The lower body of our outdoor robot is open at both ends. This piece closes the middle of one end and lets cooling air through: inward at the front, outward at the rear. Ten a year.

Using front coordinates (x from the middle, y from the robot's centre with the front negative, z from the ground):

- The hull's floor has its top at z = 66 and ends at y = −275. M4 screws come up through it at x = ±60, y = −265.
- Corner pieces begin at x = ±85.
- The panel above rests at z = 190 and is screwed down with M4 at x = ±70, y = −292.
- The fan is 80 × 80 × 25 mm with holes at 71.5 mm pitch and a 76 mm air passage. Its centre is at z = 141, its front face at y = −275.3. A guard behind it makes the stack 27.5 mm; the screws are 3.5 × 35 mm tapping.
- A 3 mm foam filter must be changeable from outside.

Stay behind y = −330 and above z = 64. Fingers must not reach the fan.

A grille, four bosses and a fan seat in one hollow piece would need a complicated mould, and ten a year never repay it. I print it in PA12 with 3 mm walls.

The air opening is 113 mm wide and 78 mm high, so it uncovers the fan's whole 76 mm passage. It is a pocket 19 mm deep, and the foam filter lies at its bottom, within reach from outside. Behind the foam, a 7.7 mm thick back carries fourteen 2 mm bars at 5.4 mm pitch, which keep fingers out, with 3.4 mm gaps between them and 1.9 mm above and below. Two 2 mm uprights cross them at x = ±13. The same thickness gives the fan's screws their thread: 35 mm less the 27.5 mm stack leaves 7.5 mm in 2.8 mm pilot holes.

The bars stand so close because the front fan's blades begin 3.5 mm inside its frame, so 11 mm behind the bars' front. Seven bars would leave 7.5 mm slots, and ISO 13857 asks at least 20 mm behind a 7.5 mm slot, and more where children pass. Behind slots of up to 4 mm it asks only 2 mm, for children too, and 3.4 mm stays below that even if the print is 0.3 mm off. Without the uprights a bar is 76 mm long and gives about 2.6 mm under 10 N from the side, so a finger could part the bars; in spans of 24 mm it gives about 0.1 mm. The price is air: about 59% of the fan's passage stays open, where seven bars would leave 80%.

Two lugs reach back over the hull's floor and hold M4 inserts for the screws from below. Two bosses under the top do the same for the panel above. The underside rises from z = 64 to 73 toward the front, so a bump meets a ramp and not an edge.

The part in CadQuery (millimetres):

```python
"""Nose."""

import cadquery as cq

HULL_Y = 275
HULL_Z = 64
HULL_T = 2
WAIST_Z = 190
FLOOR_Z = HULL_Z + HULL_T
WALL = 3
FLANGE_T = 4
SEAM = 0.3
NOSE_X = 85
NOSE_Y = -302
CHIN_Z = 73
RAMP_Y = -290
VENT = [(40, 102), (57, 122), (50, 180)]
VENT_ROUND = 7
VENT_DEEP = 19
FAN = 80
FAN_Z = 141
FAN_PITCH = 71.5
END_FOOT = (70, -292)
LUG_Y, NOSE_LUG = -265, 60


def slab(x, y, z):
    """A box between limits."""
    size = [b - a for a, b in (x, y, z)]
    return cq.Workplane("XY").box(*size, centered=False).translate((x[0], y[0], z[0]))


def pins(d, z, spots):
    """Cylinders between two heights."""
    return cq.Workplane("XY", origin=(0, 0, z[0])).pushPoints(spots).circle(d / 2).extrude(z[1] - z[0])


def both_sides(half):
    return half + [(-x, y) for x, y in half[::-1]]


LUGS = [(-NOSE_LUG, LUG_Y), (NOSE_LUG, LUG_Y)]
OPEN_Y = -HULL_Y - SEAM
END_FEET = [END_FOOT, (-END_FOOT[0], END_FOOT[1])]
FAN_ON = cq.Plane(origin=(0, OPEN_Y, FAN_Z), xDir=(-1, 0, 0), normal=(0, 1, 0))

half = NOSE_X - SEAM
part = slab((-half, half), (NOSE_Y, OPEN_Y), (HULL_Z, WAIST_Z)).cut(
    slab((WALL - half, half - WALL), (NOSE_Y + WALL, OPEN_Y), (CHIN_Z + WALL, WAIST_Z - FLANGE_T))
)

# The opening in the nose, and the wall around it
vent_wall = (
    cq.Workplane("XZ", origin=(0, NOSE_Y, 0))
    .polyline(both_sides(VENT))
    .close()
    .offset2D(WALL, "intersection")
    .extrude(NOSE_Y - OPEN_Y)
    .edges("|Y")
    .fillet(VENT_ROUND + WALL)
)
vent = (
    cq.Workplane("XZ", origin=(0, NOSE_Y, 0))
    .polyline(both_sides(VENT))
    .close()
    .extrude(-VENT_DEEP)
    .edges("|Y")
    .fillet(VENT_ROUND)
)
part = part.union(vent_wall).cut(vent)

# grille; gaps under 4 mm keep fingers from the blades
grille_t = NOSE_Y + VENT_DEEP - OPEN_Y
bars = cq.Workplane(FAN_ON).rarray(1, 5.4, 1, 14).rect(FAN, 2).extrude(grille_t)
# uprights, so that a finger can't part the bars
uprights = cq.Workplane(FAN_ON).rarray(26, 1, 2, 1).rect(2, FAN).extrude(grille_t)
gaps = cq.Workplane(FAN_ON).circle(FAN / 2 - 2).extrude(grille_t).cut(bars).cut(uprights)
fan_screws = cq.Workplane(FAN_ON).rarray(FAN_PITCH, FAN_PITCH, 2, 2).circle(2.8 / 2).extrude(grille_t)
part = part.cut(gaps).cut(fan_screws)

# The underside's ramp
ramp = (
    cq.Workplane("YZ")
    .polyline([
        (OPEN_Y, HULL_Z),
        (RAMP_Y, CHIN_Z),
        (NOSE_Y - 1, CHIN_Z),
        (NOSE_Y - 1, HULL_Z - 1),
        (OPEN_Y, HULL_Z - 1),
    ])
    .close()
    .extrude(NOSE_X, both=True)
)
part = part.cut(ramp)

# The lugs that lie on the hull's floor
lug_z = (FLOOR_Z, CHIN_Z + WALL)
for x, y in LUGS:
    part = part.union(slab((x - 8, x + 8), (OPEN_Y - 2, y), lug_z))
part = part.union(pins(16, lug_z, LUGS)).cut(pins(5, lug_z, LUGS))

# The bosses for the piece above
boss_z = (WAIST_Z - 10, WAIST_Z)
part = part.union(pins(11, boss_z, END_FEET)).cut(pins(5, boss_z, END_FEET))

result = part
```
